A laser cutting table needs a firm base for the nest that holds the work. The nest is a set of upright steel ribs, 6 mm thick. From the centre of the base they reach 490 mm to each end in y, and from -157 to 86 mm in x.

The base lies on two rails, 40 mm wide, centred at x = ±220. Each rail has two M8 bolts, at y = ±480. The rails' outer faces are covered by panels, so the base should not overhang them.

When a worker leans on the nest with 1,000 N, its middle may sink by no more than 0.05 mm against the rails. Sparks and molten plastic fall on it. Nests are exchanged for other parts, with their base. Thirty a year.

The ribs are steel and should never shift, so I weld them to a steel plate and exchange the two as one. S235, laser-cut and painted afterwards, stands the sparks.

The plate is 480 x 1,000 mm. Its width ends flush with the rails' outer faces. Its length leaves 10 mm beyond the end ribs for their welds, and 20 mm beyond the bolts. Four 9 mm holes take the M8 bolts.

Stiffness sets the thickness. The plate spans 440 mm between the bolt lines, and I count only half its length as helping. At 20 mm thick, I = 500 × 20³ / 12 = 333,000 mm⁴, and 1,000 N bends it by 0.025 mm. At 10 mm it would be 0.2 mm, four times the limit. The thick plate also pulls less out of flat when ribs are welded to one side. It weighs about 75 kg and the ribs about 44 kg, so each exchange needs a hoist for 120 kg.

A plain plate would give the hoist nothing to hook on to. So four M12 threads go right through for lifting eyes, at x = ±180 and y = ±300, where they clear the ribs and the rails. The sling's legs must be at least 1.5 m long, to pass over the ribs. Between exchanges, set screws keep sparks and molten plastic out of the threads.

CAD program (CadQuery, mm):

```python
"""Fixture plate."""

import cadquery as cq

EDGE_BREAK = 0.3  # chamfer of cut edges

STAND_X = (-1843, -1363)
PROFILE = 40
STAND_HALF = (STAND_X[1] - STAND_X[0]) / 2
FIXTURE_HALF, FIXTURE_THICK, FIXTURE_SCREW = 500, 20, 480
FIXTURE_SCREWS = (STAND_HALF - PROFILE / 2, FIXTURE_SCREW)
FIXTURE_EYES, EYE_THREAD = (180, 300), 12  # for lifting eyes, clear of the ribs and the rails; thread: size

result = (
    cq.Workplane("XY")
    .box(2 * STAND_HALF, 2 * FIXTURE_HALF, FIXTURE_THICK, centered=(True, True, False))
    .faces("<Z or >Z")
    .edges()
    .chamfer(EDGE_BREAK)
    .faces(">Z")
    .workplane(origin=(0, 0, 0))
    .rarray(2 * FIXTURE_SCREWS[0], 2 * FIXTURE_SCREWS[1], 2, 2)
    .hole(9)
    .faces(">Z")
    .workplane(origin=(0, 0, 0))
    .rarray(2 * FIXTURE_EYES[0], 2 * FIXTURE_EYES[1], 2, 2)
    .hole(EYE_THREAD)
)
```
